The job: take a robot's arm from the shoulder-roll drive. Datum: shoulder centre, x forward along the roll axis, z up, arm hanging.

The drive's output faces forward at x 49.5, 50 mm across, with four M5 threads 6 mm deep on a 41 mm circle. A 10 mm tube for the cable stands 3 mm out of its middle. A fixed plate in front of it ends at x 58 and has a 52 mm hole. The fixed drive and its cradle fill a 44 mm radius about the roll axis. At the rear, a separate support ring bolts on at x −52.4 with two M4 screws at y ±12, z −58.

Below, the upper arm's tubular cage has its rim at z −62. It is 61 mm inside and 68 mm outside, with four radial M4 screws at z −66.5. The drive inside it ends in a 37 mm cap with its top at z −66, and screw heads round that cap reach z −71.5. A 3 mm cable leaves the drive forwards, runs back under it, where its 14 × 6 mm plug lies, and drops into the cage's middle.

Peak torque is 113 N m. 200 a year.

The arm hangs under a drive that it has to reach round. I make an L: a front arm at x 59 to 67 and a base at z −62 to −54, milled in one piece from 7075-T6 and anodised. The support ring closes it at the rear.

A 50 mm boss reaches back through the fixed plate's hole to the output, 1 mm clear all round. Four M5 screws, their heads partly sunk, each take 113 / (4 × 0.0205) = 1.4 kN of shear. The front arm is rounded to 27 mm above the axis.

Under the base a 60.9 mm spigot, 9 mm deep, centres the cage and takes its four radial screws. A 42 mm bore, 12 mm deep, makes room for the cap of the cage's drive, which stands 5 mm up into the spigot with 2.5 mm clear all round. The base narrows to 38 mm at the rear, where two M4 threads hold the ring.

The cable leaves by a 10.1 mm bore through the boss, which also centres the fork on the drive's tube, and passes back through a window 30 mm wide and 18 mm high, large enough for the plug. It then drops through a 12 mm hole into the cage. Neither the bore nor this hole passes the 14 mm plug, so its halves are soldered on once the cable is threaded, and must come off again before the fork is parted from either drive.

The part in build123d (millimetres):

```python
"""Shoulder fork."""

import math
from types import SimpleNamespace as Sizes
from build123d import *

X, Y, Z = Vector(1, 0, 0), Vector(0, 1, 0), Vector(0, 0, 1)
CUT, KEEP = Mode.SUBTRACT, Mode.INTERSECT
FAR = 500
CLEAR = {2: 2.4, 2.5: 2.9, 3: 3.4, 4: 4.5, 5: 5.5, 6: 6.6}
PITCH = {2: 0.4, 2.5: 0.45, 3: 0.5, 4: 0.7, 5: 0.8, 6: 1, 8: 1.25, 10: 1.5}
COUNTERBORE = {2: 4.2, 2.5: 4.9, 3: 6.1, 4: 7.6, 5: 9.2, 6: 11}
BOARD = 1.6
FACE_Z = 1.5
ROLLER_Z = 8
CLAMP_T = 3
BALL_B = 5
BRAKE_T = 9
CAP_T = 9
EFFICIENCY = 0.7


def module_sizes(**given):
    """Stacks a module's parts along its axis."""
    m = Sizes(**given)
    m.rated = round(m.motor.torque * m.ratio * EFFICIENCY, 1)
    m.cup_wall = round(0.012 * m.teeth_d, 2)
    m.boss_t = 7 * m.cup_wall
    m.cap_start = 180 / m.spline[1]
    m.roller_end = ROLLER_Z + m.roller[2]
    m.cup_z = m.roller_end + CLAMP_T
    m.spline_z = m.cup_z + m.cup
    m.motor_z = m.spline_z + m.spline_t
    m.front_z = m.motor_z + 3
    m.stack_z = m.front_z + BALL_B + 0.5 + m.motor.winding
    m.shield_z = m.stack_z + m.motor.stack + m.motor.winding + 2
    m.rear_z = m.stack_z + m.motor.stack + 3
    m.brake_z = m.rear_z + BALL_B + 1
    m.board_z = m.brake_z + BRAKE_T + 2
    m.cap_z = m.board_z - 3
    m.cable_z = m.board_z + BOARD + 4.6
    m.length = m.board_z + BOARD + CAP_T
    return m


WIDE_CORE = Sizes(shaft=15, bore=11, tube=10, bearing="6802", ring=17.9, bearing_d=24, brake=36, holds=0.6, recess=23, magnet=17, sensor=9, board=48, leads=22, key=(14.5, -14.5), hole=13, step=50, brake_g=(52, 8))
SIZE_20 = module_sizes(size=20, d=80, can=66, core=WIDE_CORE, roller=(30, 55, 10), thread=60, output_d=50, output=(41, 4, 5), mount=(72, 4, 4),
                       spline_d=70, spline_t=7.5, flange_t=4.5, spline=(62, 12, 3), teeth_d=50.8, cup=21.3, boss=32, pilot=16, cup_screws=(24, 10, 4), cap_screws=(59, 3, 2.5),
                       motor=Sizes(d=52, stack=17, winding=3, gap=37, bore=28, slots=18, torque=0.64, grams=(138, 61)), ratio=120, peak=113, speed=190, gear_g=(130, 56, 75), roller_g=(71, 49))
CABLE_BORE = WIDE_CORE.tube + 0.1  # it centres on the tube that stands out of a module
SHOULDER_T = 10
ROLL_FACE, FORK_T, FORK_DROP, END_T, SPIGOT = 48, 8, 54, 8, 9
FORK_IN = ROLL_FACE + SHOULDER_T
FORK_BACK = ROLL_FACE + FACE_Z - SIZE_20.length
CAGE_D = 68
CAGE_BORE = 61


def polar(r, degrees):
    return r * math.cos(math.radians(degrees)), r * math.sin(math.radians(degrees))


def bolt_circle(pattern, start=None):
    """The places of (pitch circle, count, thread); the first lies half a step off the axis."""
    return [polar(pattern[0] / 2, (180 / pattern[1] if start is None else start) + 360 * k / pattern[1]) for k in range(pattern[1])]


def on(axis, level, places):
    """Places of a view along an axis, as points at that level: (y, z) along X, (x, z) along Y, (x, y) along Z."""
    return [Vector(level, u, v) if axis == X else Vector(u, level, v) if axis == Y else Vector(u, v, level) for u, v in places]


def outline(*corners):
    """A face through corners (u, v) or (u, v, radius)."""
    points, runs = [Vector(c[0], c[1]) for c in corners], []
    for k, (c, p) in enumerate(zip(corners, points)):
        a, b = (points[k - 1] - p).normalized(), (points[(k + 1) % len(points)] - p).normalized()
        r, half = c[2] if len(c) > 2 else 0, math.radians(a.get_angle(b)) / 2
        runs.append([p + a * (r / math.tan(half)), p + (a + b).normalized() * (r / math.sin(half) - r), p + b * (r / math.tan(half))] if r else [p])
    return joined(runs)


def joined(runs):
    edges = []
    for run, following in zip(runs, runs[1:] + runs[:1]):
        if len(run) == 3:
            edges.append(Edge.make_three_point_arc(*run))
        if (following[0] - run[-1]).length > 1e-6:
            edges.append(Edge.make_line(run[-1], following[0]))
    return Face(Wire(edges))


def oblong(u0, u1, v0, v1, r=0):
    return outline((u0, v0, r), (u1, v0, r), (u1, v1, r), (u0, v1, r))


def disc(d, at=(0, 0)):
    return Face(Wire.make_circle(d / 2, Plane(Vector(at))))


def pad(faces, axis, a, b, mode=Mode.ADD):
    """Extrudes faces of the view along an axis, from level a to level b."""
    plane = Plane.YZ.offset(a) if axis == X else Plane.XZ.offset(-a) if axis == Y else Plane.XY.offset(a)
    return extrude([plane * f for f in (faces if isinstance(faces, list) else [faces])], amount=abs(b - a), dir=axis * (b - a), mode=mode)


def half_section(corners):
    """A face from corners (diameter, z) or (diameter, z, chamfer)."""
    points, broken = [Vector(c[0] / 2, 0, c[1]) for c in corners], []
    for k, (c, p) in enumerate(zip(corners, points)):
        broken += [p + (q - p).normalized() * c[2] for q in (points[k - 1], points[(k + 1) % len(points)])] if len(c) > 2 else [p]
    return Face(Wire.make_polygon(broken))


def sink(points, way, *corners):
    """Cuts a round hollow of that half section at each point."""
    tool = Solid.revolve(half_section(corners), 360, Axis.Z)
    add([Plane(p, z_dir=way).location * tool for p in points], mode=CUT)


def drill(points, way, d, depth):
    sink(points, way, (0, 0), (d, 0), (d, depth), (0, depth))


def tap(points, way, d, depth):
    """A blind thread of that depth, with the core hole and the drill's point under it."""
    core, end = d - PITCH[d], depth + 3 * PITCH[d]
    sink(points, way, (0, 0), (d, 0), (d, depth), (core, depth), (core, end), (0, end + 0.3 * core))


def counterbore(points, way, screw, sunk, depth):
    sink(points, way, (0, 0), (COUNTERBORE[screw], 0), (COUNTERBORE[screw], sunk), (CLEAR[screw], sunk), (CLEAR[screw], depth), (0, depth))


CAGE_SCREWS = bolt_circle((CAGE_D, 4), 0)


def cage_plug(top):
    """The spigot under an end that closes a cage from above, for four radial screws, and the bore through both."""
    pad(disc(CAGE_BORE - 0.1), Z, top - END_T - SPIGOT, top - END_T)
    drill([Z * (top - END_T - SPIGOT)], Z, 42, SPIGOT + 3)
    drill([Z * top], -Z, 12, END_T)
    for x, y in CAGE_SCREWS:
        drill([Vector(x, y, top - END_T - SPIGOT / 2)], Vector(-x, -y), 4, 15)


FORK_FRONT = FORK_IN + 1
FORK_SCREWS = [(y, -FORK_DROP - END_T / 2) for y in (-12, 12)]

low = -FORK_DROP - END_T
with BuildPart() as fork:
    pad(outline((FORK_BACK + 7, low), (FORK_FRONT + FORK_T, low, 10), (FORK_FRONT + FORK_T, 40), (FORK_FRONT, 40), (FORK_FRONT, -FORK_DROP, 6), (FORK_BACK + 7, -FORK_DROP)), Y, -40, 40)
    pad(outline((-FAR, -19), (-44, -19, 10), (-16, -34.5, 30), (20, -34.5, 30), (42, -27, 20), (FAR, -27), (FAR, 27), (42, 27, 20), (20, 34.5, 30), (-16, 34.5, 30), (-44, 19, 10), (-FAR, 19)), Z, -FAR, FAR, KEEP)
    pad(oblong(-40, 40, 0, 50) - disc(54), X, 0, FAR, CUT)
    pad(disc(SIZE_20.output_d), X, ROLL_FACE + FACE_Z, FORK_FRONT)
    pad(oblong(-15, 15, 3 - FORK_DROP, -33, 5.5), X, FORK_FRONT - 7, FAR, CUT)
    cage_plug(-FORK_DROP)
    tap(on(X, FORK_BACK + 7, FORK_SCREWS), X, 4, 9)
    drill([X * (FORK_FRONT + FORK_T)], -X, 28, 12)
    drill([Vector()], X, CABLE_BORE, FAR)
    counterbore(on(X, FORK_FRONT + FORK_T, bolt_circle(SIZE_20.output)), -X, 5, 3.5, 20)

result = fork.part
```
